- A moving bar in a finger exoskeleton. It links three pivots and holds up the link that carries the finger's cuff.
- Pivots in one line, from the rear: 0, 25 and 61 mm.
- Each pivot takes two flanged bushes, pressed in from both sides: barrel 4 mm across and 2.45 mm long, flange 0.5 mm thick.
- It runs between plates that are 6.2 mm apart.
- A parallel bar, 7 mm deep, comes as near as 7.9 mm between centre lines.
- Force across the front pivot: 10 N in normal work, 37 N at a motor stall.
- The finger's position depends on its stiffness.
- 50 a year, used indoors.

With three pivots in line, the front 36 mm is a cantilever. At a stall it bends with 37 × 36 = 1,330 N mm at the middle pivot, right where the bush seat weakens it.

The neighbouring bar limits the depth: 7 mm leaves 0.9 mm between them at the closest. The bush barrels fill a thickness of 4.9 mm, and with both flanges that makes 5.9 in the 6.2 mm gap. This section has a modulus of about 32 mm³ at the eye, so it sees 42 MPa in bending.

Printed nylon would be near its strength, and with a modulus of 1.7 GPa the end would give about 1.1 mm in normal work. In 6061 it gives 0.03 mm. I therefore mill it from 6061, ream the three 4 mm seats and anodise it black. The ends are round, the outline is straight, and 0.5 mm chamfers take off the sharp edges.

The model, in FreeCAD:

```python
"""Long bar."""

import FreeCAD as App
import Part
from FreeCAD import Vector

LEAD_IN = 0.3
ROOT_SPAN = 25
BAR_LENGTH = 36
BAR_T = 4.9
BAR_R = 3.5
BAR_EDGE = 0.5
BUSH_SEAT = 4


def outline(length, r):
    """A face bounded by arcs on the wheels and the tangents between them."""
    return Part.Face(Part.Wire([
        Part.LineSegment(Vector(0, -r, 0), Vector(length, -r, 0)).toShape(),
        Part.Arc(Vector(length, -r, 0), Vector(length + r, 0, 0), Vector(length, r, 0)).toShape(),
        Part.LineSegment(Vector(length, r, 0), Vector(0, r, 0)).toShape(),
        Part.Arc(Vector(0, r, 0), Vector(-r, 0, 0), Vector(0, -r, 0)).toShape(),
    ]))


def lead_in(shape, x, width=LEAD_IN):
    """Chamfers both mouths of the hole at x."""
    mouths = [e for e in shape.Edges
              if isinstance(e.Curve, Part.Circle) and len(e.Vertexes) == 1
              and abs(e.Curve.Center.x - x) < 1e-4]
    return shape.makeChamfer(width, mouths)


LONG_BAR = [(0, BUSH_SEAT), (ROOT_SPAN, BUSH_SEAT), (ROOT_SPAN + BAR_LENGTH, BUSH_SEAT)]  # each eye: place, bush seat
eyes = LONG_BAR

link = outline(eyes[-1][0], BAR_R).extrude(Vector(0, 0, BAR_T))
link = link.translated(Vector(0, 0, -BAR_T / 2))
rims = [e for e in link.Edges if abs(abs(e.CenterOfMass.z) - BAR_T / 2) < 1e-4]
link = link.makeChamfer(BAR_EDGE, rims)
for x, seat in eyes:
    link = link.cut(Part.makeCylinder(seat / 2, BAR_T + 2, Vector(x, 0, -BAR_T / 2 - 1)))
    link = lead_in(link, x)

result = link
Part.show(result)
```
